Bearing for the screw of a bench hat stretcher, in the stationary wooden half.

- Datum: that half's flat face, X = 0, on the screw's axis. The wood runs from there to X 52, grain across the axis.
- Screw journal: 13.92 mm across, from X 0 to 46, turned slowly by hand and greased.
- A bronze washer, 30 mm across, lies between the screw's shoulder at X 0 and this part, from X 0 to 3. It passes on 500 N towards +X, or 2.9 kN in misuse.
- When the tool closes, a 24 mm collar on the screw pulls the other way against this part's end, which must be at X 47.
- The moving half's nut comes up to X 0, so nothing but the washer may fill the space in front.
- 300 a year, from a shop without dies.

Thrust is the main load, and wood across the grain is soft, so the bearing needs a broad face. I give it an oblong flange, 70 x 34 x 5 mm, on a 24.8 mm barrel. Against a 25 mm hole in the wood, and less its own two screw holes, the flange bears on about 1,610 mm²: 0.3 MPa at 500 N and 1.8 MPa in misuse.

The flange's face lies at X 3, so the washer in front of it ends level with the wood. The barrel runs 44 mm to X 47, where its end takes the collar.

It is sand cast in iron, turned, and reamed to 14 mm, a standard size; the 0.08 mm of running clearance comes off the journal. Two countersunk 4 mm wood screws, 28 mm each side of the axis, hold it when the collar pulls and stop it turning. Blackening finishes it.

The part in FreeCAD (millimetres):

```python
"""Bush. The flange's face is at z = 0, which is the brief's X 3; the barrel runs towards -Z, which is the brief's +X."""

import FreeCAD as App
import Part
from FreeCAD import Vector

FLANGE_SCREW = (4, 25)
SCREW_PLAY = 0.5
SEAT_PLAY = 0.2  # metal let into wood
JOURNAL_D = 14
CHAMFER = 0.5
BUSH_D = 25
FLANGE_L, FLANGE_W, FLANGE_T, FLANGE_HOLE_R = 70, 34, 5, 28  # the last is from the axis to each screw hole
WASHER_T = 3
COLLAR_X = 47
BUSH_L = COLLAR_X - WASHER_T
barrel_d = BUSH_D
length = BUSH_L
bore = JOURNAL_D

down = Vector(0, 0, -1)

barrel = Part.makeCylinder((barrel_d - SEAT_PLAY) / 2, length, Vector(0, 0, -length))
end_edge = min(barrel.Edges, key=lambda e: e.CenterOfMass.z)
barrel = barrel.makeChamfer(CHAMFER, [end_edge])

r = FLANGE_W / 2
x = FLANGE_L / 2 - r
outline = Part.Wire([
    Part.LineSegment(Vector(-x, -r, 0), Vector(x, -r, 0)).toShape(),
    Part.Arc(Vector(x, -r, 0), Vector(x + r, 0, 0), Vector(x, r, 0)).toShape(),
    Part.LineSegment(Vector(x, r, 0), Vector(-x, r, 0)).toShape(),
    Part.Arc(Vector(-x, r, 0), Vector(-x - r, 0, 0), Vector(-x, -r, 0)).toShape(),
])
flange = Part.Face(outline).extrude(Vector(0, 0, -FLANGE_T))

sleeve = flange.fuse(barrel).removeSplitter()
sleeve = sleeve.cut(Part.makeCylinder(bore / 2, length + 2, Vector(0, 0, 1), down))

head_r = FLANGE_SCREW[0]
for hole_x in (FLANGE_HOLE_R, -FLANGE_HOLE_R):
    shank = Part.makeCylinder((FLANGE_SCREW[0] + SCREW_PLAY) / 2, FLANGE_T + 2, Vector(hole_x, 0, 1), down)
    # 90 degree countersink: as deep as its radius
    head = Part.makeCone(head_r, 0, head_r, Vector(hole_x, 0, 0), down)
    sleeve = sleeve.cut(shank).cut(head)

result = sleeve.removeSplitter()
Part.show(result)
```
